- At each hip of a humanoid robot, one piece ties the skirt, hip band and torso covers to the frame.
- Datum: the robot's upright axis and the floor.
- It stands on a level plate, 3 mm thick, whose top is 725 up and whose edge is 119.5 out. M4 holes are 109 out, 16 each side of the middle.
- The covers' inner faces are 132.5 out at the middle and curve inward to front and back.
- Four M4 screws come in square to the covers, 34 each side of the middle: two at height 702, through band and skirt, and two at 780, through the torso.
- A seam trim runs up the middle of the covers' inside, 8 wide, and reaches in to 131 out.
- Between band and torso, at heights 765 to 769, a rubber trim follows the covers and reaches in 2 mm past their inner faces.
- The covers come off for service many times.
- Load: a 25 N push on the covers, perhaps all on one piece. Dry, indoors.
- Six a year.

Four screw seats follow a curved cover at two heights, one above the plate and one below it. Printing in PA12 gives those faces directly, and at six a year there is no tool to pay for.

An upright web, 6 mm thick, 86 mm wide and 94 mm high, passes just outside the plate's edge and links both heights. A 6 mm foot reaches 19 mm inward from it onto the plate, with two 4.5 mm holes for the M4 screws.

Outside the web stand four pads, each 16 mm high. They follow the covers 0.3 mm behind their inner faces, so the screws pull thin sheet against a backing and don't dent it. The pads start 5 mm from the middle, which leaves the seam trim its channel.

The rubber trim between band and torso curves inward with the covers. At the web's ends, 43 mm from the middle, it reaches in to 125.7 out and the web's outer face is at 126, so square corners would press 0.3 mm into it. The web's two outer upright edges therefore have a 3 mm chamfer between the upper and lower pads, which leaves the trim 0.5 mm.

Covers that come off often would wear out threads cut in nylon. Each pad has a 5 mm hole for a heat-set M4 insert, square to the cover.

The model, in build123d:

```python
"""Hip cleat."""

import math
from bisect import bisect
from functools import cache
from itertools import accumulate
from build123d import *

SHEET = 3.04
CLEAR = {2.5: 2.9, 3: 3.4, 4: 4.5, 5: 5.5, 6: 6.6, 8: 9}  # clearance holes
INSERT_D = 5
GLUE = 0.15  # half the gap between a cover and the pad behind it
SEAM = 1  # each half shell stands this far from the middle plane, on the web of the seam trim
SHELL_WALL = 2.5
DRAFT = 3  # at the seams of formed shells
TRIM_WIDE = 8
RIM_Z, RIM_R, CREASE_Z = 35, 223, 86
BAND_Z, HEM_Z, HEM_TRIM, BAND_LAP = 690, 769, 4, 24
HIP = (135, 101, 101, 2.8)
BAND_HIP = (138.3, 104.3, 104.3, 2.8)
SKIRT = [(RIM_Z, RIM_R, RIM_R, RIM_R, 2), (CREASE_Z, RIM_R, RIM_R, RIM_R, 2), (102, 217, 217, 217, 2), (150, 187, 187, 187, 2), (200, 158, 158, 158, 2),
         (250, 133, 133, 133, 2), (300, 112, 112, 112, 2), (360, 97, 96, 96, 2), (420, 92, 89, 89, 2.1), (480, 96, 87, 87, 2.2), (530, 106, 89, 89, 2.3),
         (580, 119, 94, 94, 2.5), (630, 130, 99, 99, 2.7), (BAND_Z - 10, 135.5, 101.5, 101.5, 2.8), (BAND_Z + BAND_LAP, 135.5, 101.5, 101.5, 2.8)]
BAND = [(BAND_Z, *BAND_HIP), (748, *BAND_HIP), (758, 137, 103, 103, 2.8), (HEM_Z - HEM_TRIM, *HIP)]
TORSO = [(HEM_Z, *HIP), (790, *HIP), (822, 129, 98, 97, 2.8), (857, 121, 94, 91, 2.8), (897, 115, 92, 87, 2.8), (937, 113, 94, 86, 2.8), (977, 119, 104, 89, 2.8),
         (1017, 131, 119, 94, 2.8), (1055, 143, 130, 98, 2.8), (1083, 146, 132, 100, 2.8), (1112, 143, 127, 100, 2.8), (1150, 138, 112, 97, 2.8), (1175, 133, 97, 92, 2.7),
         (1189, 127, 86, 85, 2.6), (1199, 118, 76, 76, 2.5), (1209, 104, 64, 64, 2.35), (1218, 86, 52, 52, 2.2), (1229, 57, 34, 34, 2.1)]
ELBOW_Z = 754
ELBOW_TRIM = 5
ARM = [(155, ELBOW_Z, 203, ELBOW_Z, 29, 3, 2.4), (154, 790, 206, 790, 32, 3, 2.4), (153, 895, 221, 895, 39, 3, 2.3), (154, 975, 231, 980, 43, 3, 2.3), (156, 1030, 237, 1050, 46, 2.8, 2.2),
       (157, 1050, 238, 1105, 47, 2.6, 2.2), (157, 1060, 232, 1143, 48, 2.4, 2.2), (156, 1066, 219, 1166, 48, 2.3, 2.2), (155, 1070, 197, 1180, 48, 2.2, 2.2), (152, 1074, 152, 1188, 48, 2.2, 2.2)]
SOLE_Z, WRIST_Y, WRIST_TRIM = 720, -200, 3
ELBOW_TOP = ELBOW_Z - ELBOW_TRIM - SOLE_Z
TIP = (176, -375, 243, -348)
FOREARM = [(161, 28, 201, 28, ELBOW_TOP, 5, 4), (162, -45, 205, -45, ELBOW_TOP, 5, 4), (166, -105, 222, -105, 36, 5, 2.8), (170, -165, 240, -165, 44, 5, 2.3),
           (172, WRIST_Y + WRIST_TRIM / 2, 246, WRIST_Y + WRIST_TRIM / 2, 46, 5, 2.1)]
HAND = [(172, WRIST_Y - WRIST_TRIM / 2, 246, WRIST_Y - WRIST_TRIM / 2, 46, 5, 2.1), (174, -260, 249, -252, 47, 5, 2.1), (175, -320, 247, -303, 45, 5, 2.1), (*TIP, 41, 5, 2.1)]
HIP_PLATE_Z, HIP_CLEAT_X, HIP_CLEAT_HOLES, HIP_SCREW_Y = 722, 120, [(109, s * 16) for s in (1, -1)], 33
BAND_SCREW_Z, HEM_SCREW_Z = BAND_Z + BAND_LAP / 2, HEM_Z + 11
SHOULDER_LEVEL = 37
SHOULDER_SCREW_Y = 14


def smooth(rows, count):
    """Rows at even steps, on curves that pass through the given ones and never overshoot them."""
    steps = [max(math.dist(a[:2], b[:2]), math.dist(a[2:4], b[2:4])) for a, b in zip(rows, rows[1:])]
    rates = [[(v - u) / h for u, v in zip(a, b)] for a, b, h in zip(rows, rows[1:], steps)]
    slopes = [rates[0], *([2 * p * q / (p + q) if p * q > 0 else 0 for p, q in zip(a, b)] for a, b in zip(rates, rates[1:])), rates[-1]]
    run, out = [0, *accumulate(steps)], []
    for s in (run[-1] * i / (count - 1) for i in range(count)):
        k = min(bisect(run, s), len(steps)) - 1
        h = steps[k]
        t = (s - run[k]) / h
        out.append([(1 + 2 * t) * (1 - t) ** 2 * a + t * (1 - t) ** 2 * h * p + t * t * (3 - 2 * t) * b + t * t * (t - 1) * h * q
                    for a, b, p, q in zip(rows[k], rows[k + 1], slopes[k], slopes[k + 1])])
    return out


class Skin:
    """The outer face of a half shell: arches that stand on chords in a base plane. A row is (u0, v0, u1, v1, rise, fullness at 0, fullness at 1)."""

    FINE = 480

    def __init__(self, rows, base, levels, spots=21, crown=0.5, draft=DRAFT):
        self.base, self.grid, self.leans = base, [], []
        for u0, v0, u1, v1, rise, *fullness in smooth(rows, levels):
            chord, fine = math.hypot(u1 - u0, v1 - v0), []
            leans = [math.tan(math.radians(draft)) * min((n - 2) / 0.2, 1) for n in fullness]  # a round arch has its own draft
            for turn in (k * math.pi / self.FINE for k in range(self.FINE + 1)):
                c, s = -math.cos(turn), abs(math.sin(turn))
                n, lean, span = (fullness[0], leans[0], crown) if c < 0 else (fullness[1], -leans[1], 1 - crown)
                r = (abs(c) ** n + s ** n) ** (-1 / n)
                f = crown + span * r * c + lean * rise * r * s * (1 - r * s) ** 4 / chord
                fine.append((u0 + (u1 - u0) * f, v0 + (v1 - v0) * f, rise * r * s))
            run = [0, *accumulate(map(math.dist, fine, fine[1:]))]
            cuts = [(min(bisect(run, s), self.FINE) - 1, s) for s in (run[-1] * k / (spots - 1) for k in range(spots))]
            self.grid.append([Vector(fine[i]) + (Vector(fine[i + 1]) - Vector(fine[i])) * ((s - run[i]) / (run[i + 1] - run[i])) for i, s in cuts])
            self.leans.append(leans)

    def curve(self, i, inset=0):
        """The arch of one level, moved in its own plane so that it lies `inset` under the face."""
        row, low, high = self.grid[i], self.grid[max(i - 1, 0)], self.grid[min(i + 1, len(self.grid) - 1)]
        chord, up, points = (row[-1] - row[0]).normalized(), Vector(0, 0, 1), []
        for j, p in enumerate(row):
            along = up if j == 0 else -up if j == len(row) - 1 else (row[j + 1] - row[j - 1]).normalized()
            inward, step = chord * along.Z - up * along.dot(chord), high[j] - low[j]
            points.append(p + inward * inset * math.hypot(1, step.dot(inward) / step.dot(chord.cross(up))))
        ways = [(chord * lean + up * way) * (points[1] - points[0]).length for lean, way in zip(self.leans[i], (1, -1))]
        return Edge.make_spline(points, ways, parameters=list(range(len(points))), scale=False).transform_shape(self.base.reverse_transform)

    def section(self, i, inset=0, wall=None, foot=0):
        """One level as a face: a wall of that thickness, or else all under the arch, down to `foot` below the base."""
        outer, down = self.curve(i, inset), self.base.z_dir * -foot
        if wall:
            inner = self.curve(i, inset + wall)
            return Face(Wire([outer, Edge.make_line(outer @ 1, inner @ 1), inner, Edge.make_line(inner @ 0, outer @ 0)]))
        ends = [outer @ 1, *([outer @ 1 + down, outer @ 0 + down] if foot else []), outer @ 0]
        return Face(Wire([outer, *(Edge.make_line(a, b) for a, b in zip(ends, ends[1:]))]))

    def sections(self, inset=0, wall=None, foot=0):
        return [self.section(i, inset, wall, foot) for i in range(len(self.grid))]

    def edge(self, end):
        """The shell's edge on the base plane, at the chords' first (0) or last (-1) end."""
        return [self.base.from_local_coords(row[end]) for row in self.grid]

    def seat(self, i, rise=None):
        """Where a screw sits square on the face at level i: `rise` above the base near the chord's last end, or else on the crown."""
        low, arch, high = (self.curve(min(max(k, 0), len(self.grid) - 1)) for k in (i - 1, i, i + 1))
        a, b = 0.5, 0.5 if rise is None else 1
        while b - a > 1e-6:
            t = (a + b) / 2
            a, b = (t, b) if self.base.to_local_coords(arch @ t).Z > rise else (a, t)
        normal = (high @ a - low @ a).cross(arch % a)
        return Plane(arch @ a, z_dir=normal * normal.dot(arch @ a - (arch @ 0 + arch @ 1) / 2)).location


FRONT, REAR, SOLE = Plane.XZ.offset(SEAM), Plane((0, SEAM, 0), x_dir=(-1, 0, 0), z_dir=(0, 1, 0)), Plane.XY.offset(SOLE_Z)


def trunk(rows, base, levels, spots=21, draft=DRAFT):
    return Skin([(-w, z, w, z, (front if base is FRONT else rear) - SEAM, n, n) for z, w, front, rear, n in rows], base, levels, spots, draft=draft)


@cache
def skin(name):
    return {"skirt": lambda: trunk(SKIRT, FRONT, 64), "band": lambda: trunk(BAND, FRONT, 12), "chest": lambda: trunk(TORSO, FRONT, 42), "back": lambda: trunk(TORSO, REAR, 42),
            "arm": lambda: Skin(ARM, FRONT, 34, 17, 0.45), "forearm": lambda: Skin(FOREARM, SOLE, 14, 21, 0.35, 0), "hand": lambda: Skin(HAND, SOLE, 8, 21, 0.35, 0)}[name]()


def upright(row, z):
    """A stretch of the trunk that keeps one section."""
    return trunk([(z, *row), (z + 1, *row)], FRONT, 2)


UNDER = (Align.CENTER, Align.CENTER, Align.MAX)


def at(point, z_dir, x_dir=None):
    return Plane(point, x_dir=x_dir, z_dir=z_dir).location


def above(points, z):
    return [Pos(x, y, z) for x, y in points]


def bore(places, d, depth):
    """Holes that run from each place along its -z."""
    with Locations(*places):
        Cylinder(d / 2, depth, align=UNDER, mode=Mode.SUBTRACT)


def across(place):
    """The same place behind the middle plane."""
    p, n = place.position, Plane(place).z_dir
    return at((p.X, -p.Y, p.Z), (n.X, -n.Y, n.Z))


@cache
def side_seats(name):
    """The two screws that hold a pair of trunk shells on the left: in front of the seam, and behind it."""
    seat = {"band": lambda: upright(BAND_HIP, BAND_SCREW_Z).seat(0, HIP_SCREW_Y), "hem": lambda: upright(HIP, HEM_SCREW_Z).seat(0, HIP_SCREW_Y),
            "shoulder": lambda: skin("chest").seat(SHOULDER_LEVEL, SHOULDER_SCREW_Y)}[name]()
    return [seat, across(seat)]


foot_z = HIP_PLATE_Z + SHEET
with BuildPart() as cleat:
    for z in (BAND_SCREW_Z, HEM_SCREW_Z):
        extrude(upright(HIP, z).section(0, SHELL_WALL + 2 * GLUE), 8, both=True)
    with Locations((HIP_CLEAT_X, -TRIM_WIDE / 2 - 1, HEM_Z)):
        Box(30, HIP_SCREW_Y + 5, 200, align=(Align.MIN, Align.MAX, Align.CENTER), mode=Mode.INTERSECT)
    mirror(about=Plane.XZ)
    with BuildSketch(Plane.XY.offset(BAND_SCREW_Z - 8)) as web:
        with Locations((HIP_CLEAT_X, 0)):
            Rectangle(6, 2 * HIP_SCREW_Y + 20, align=(Align.MIN, Align.CENTER))
        chamfer(web.vertices().group_by(Axis.X)[-1], 3)  # clears the rubber trim between band and torso; the pads fill it at their own heights
    extrude(amount=HEM_SCREW_Z - BAND_SCREW_Z + 16)
    with Locations((HIP_CLEAT_X, 0, foot_z)):
        Box(19, 52, 6, align=(Align.MAX, Align.CENTER, Align.MIN))
    bore(above(HIP_CLEAT_HOLES, foot_z + 6), CLEAR[4], 6)
    bore(side_seats("band") + side_seats("hem"), INSERT_D, 24)

result = cleat.part
```
